With the cabinet doors open, an electrician stands in front of four live 380 V terminals on an upright board. This part keeps fingers off them.

In mm from the board's face at the middle of the group, x right, z up:
- Live bars fill x −98 to 108 and z −50 to 15. Their bolts stand 30 out.
- The site's cores come up from below, and their lugs reach down to about z −80.
- Thin wires, about 3 thick, leave upward along the board to fuses that start at z 78.
- The board has M5 threads at x ±122.5, z −42.
- Free depth in front of the board is 90.
- A 12 mm test finger mustn't reach live metal from the front, the sides or above.
- The joints must be visible with the part in place, and removing it must take a tool.
- Air reaches 80 °C, and the material mustn't feed a fire.
- 600 a year, with no money for a mould.

Joints that must stay visible call for a clear hood. Polycarbonate of grade V0 stands 80 °C and puts itself out. At 600 a year without a mould, the hood is cut from 2 mm sheet and bent hot over a form, with the same 2 mm inside radius at every bend.

Inside, it is 40 mm deep, which leaves 10 mm in front of the bolts. The side walls stand 223 mm apart and clear the bars by 4 mm at the nearer end. They run down to z −109.5, about 30 mm past the lugs, and the bottom is open for the cores.

The roof is a flap folded back from the front. It stops 10 mm short of the board, so the thin wires pass under it but a 12 mm finger doesn't. It is 3 mm clear of each side wall, so it folds without catching.

A flange on each side takes one M5 screw. The holes are 6.6 mm, because hot bending doesn't hold the width closely.

The part in OpenSCAD (millimetres):

```openscad
// Terminal cover. Hood over four terminals, open below for the site's cables; the fuses' feed wires pass under its roof.
// Here y is up and z points out of the board. The origin is on the board's face, midway between the two screws: the brief's x 0, z -42.

$fn = 96;
eps = 0.01;

CLEAR_M6 = 6.6;  // clearance hole
FLANGE = 20;
COVER = [225, 135, 40];
COVER_T = 2;
COVER_GAP = 10;
COVER_SCREWS = COVER[0] + FLANGE;

width = COVER[0];
height = COVER[1];
depth = COVER[2];
x = width / 2;
mid = COVER_T / 2;
roof = height / 2 + 1.5 * COVER_T;

function heading(a, b) = atan2(b[1] - a[1], b[0] - a[0]);
function left(angle) = [-sin(angle), cos(angle)];

// Line at distance d to the left of a middle line whose corners are rounded with radius r.
function side(points, r, d) =
    let (last = len(points) - 1, steps = ceil($fn / 4))
    [
        points[0] + d * left(heading(points[0], points[1])),
        for (i = [1 : last - 1])
            let (
                a = heading(points[i - 1], points[i]),
                b = heading(points[i], points[i + 1]),
                turn = (b - a + 540) % 360 - 180,
                s = sign(turn),
                centre = points[i] + s * r * (left(a) + left(b)) / (1 + cos(turn))
            )
            for (k = [0 : steps])
                centre + (d - s * r) * left(a + turn * k / steps),
        points[last] + d * left(heading(points[last - 1], points[last]))
    ];

// Section of a sheet of thickness t, bent along this middle line.
module bent(t, points) {
    upper = side(points, 1.5 * t, t / 2);
    lower = side(points, 1.5 * t, -t / 2);
    polygon(concat(upper, [for (i = [len(lower) - 1 : -1 : 0]) lower[i]]));
}

module cover() {
    difference() {
        union() {
            rotate([90, 0, 0])
                linear_extrude(height = height, center = true)
                    bent(COVER_T, [
                        [-x - FLANGE, mid], [-x, mid], [-x, depth + mid],
                        [x, depth + mid], [x, mid], [x + FLANGE, mid]
                    ]);
            rotate([90, 0, 90])
                linear_extrude(height = 2 * (x - 2 * COVER_T), center = true)
                    bent(COVER_T, [[0, depth + mid], [roof, depth + mid], [roof, COVER_GAP]]);
        }
        for (sx = [-1, 1])
            translate([sx * COVER_SCREWS / 2, 0, -eps])
                cylinder(d = CLEAR_M6, h = COVER_T + 2 * eps);
    }
}

cover();
```
